The frame of a small drone is a cross of inflated cloth tubes. An airtight liner in two halves holds the air, and this is the lower half.

- Datum: the point where the four arm axes cross, in one level plane. Seen from above, the arms point to -36°, 52°, 128° and 216°.
- The cloth end caps stand 313 mm out on the arms at -36° and 216°, and 358 mm out on the other two.
- The cloth tubes have an inner radius of 25.5 mm, and 24.95 mm where their long seam laps.
- The upper half ends in an upright band from 3 mm above to 3 mm below the axis plane. The band's outer face stands 24.47 mm to each side of an arm's axis. The joint must be airtight.
- Air pressure is 1.2 bar. The cloth may carry it.
- The finished liner goes in empty through a 64 mm slit and is folded with the arms after each use.
- 100 a year.

The cloth can carry the pressure, so this half only has to seal and fold. I form it from soft PVC film, which welds and, with a finished wall of 0.25 mm, is limp enough to feed through the slit. Drawing it into the mould thins the film: across an arm, 84 mm of wall comes from an opening 49 mm wide, and 0.25 mm film would end at about 0.15 mm. The film must start at 0.25 x 84 / 49 = 0.43 mm, so I take 0.45 mm.

Its outer radius is 24.9 mm. That slips past the cloth's seam with 0.05 mm to spare. Elsewhere the film must stretch 25.5 - 24.9 = 0.6 mm, or 2.4%, before the cloth supports it. Left to itself it would carry 0.12 x 24.9 / 0.25 = 12 MPa, too much to ask of soft film for long.

The edge is a straight upright band 6 mm high, which lies round the outside of the upper half's band. The weld is therefore a lap pulled in shear, where an edge-to-edge flange would be peeled open. The arms reach the end caps at 313 and 358 mm, so the caps back the film, and a 10 mm radius rounds each end.

The model, in CadQuery:

```python
"""Lower bladder, drawn upside down: its arch points to +Z. The origin is the point where the arm axes cross; turn the part 180° about Y to place it."""

import cadquery as cq

FRONT_SWEEP, REAR_SWEEP = 36, 52
FRONT_ARM, REAR_ARM, OVERHANG = 280, 325, 42
ARM_ANGLES = (180 + FRONT_SWEEP, 180 - REAR_SWEEP, REAR_SWEEP, -FRONT_SWEEP)
ARM_LENGTHS = (FRONT_ARM, REAR_ARM, REAR_ARM, FRONT_ARM)
CAP_DEPTH = 9
BLADDER_R, FILM, BLADDER_END_R, WELD_LAP = 24.9, 0.25, 10, 6


def air_branch(length, inset):
    """The arch of one branch of the bladder above its lap, inset from the outside."""
    r, end = BLADDER_R - inset, length + OVERHANG - CAP_DEPTH - inset
    end_r = BLADDER_END_R - inset
    return (
        cq.Workplane("XY")
        .lineTo(end, 0)
        .lineTo(end, r - end_r)
        .tangentArcPoint((end - end_r, r), relative=False)
        .lineTo(0, r)
        .close()
        .revolve(180, (0, 0, 0), (1, 0, 0))
        .cut(cq.Workplane("XY").box(3 * end, 3 * r, WELD_LAP))
    )


def air_room(inset):
    """One half of the four-branched bladder, with the upright band by which the halves lap."""
    room = cq.Workplane("XY")
    for angle, length in zip(ARM_ANGLES, ARM_LENGTHS):
        room = room.union(air_branch(length, inset).rotate((0, 0, 0), (0, 0, 1), angle))
    return room.faces("<Z").wires().toPending().extrude(-WELD_LAP)


result = air_room(0).cut(air_room(FILM))
```
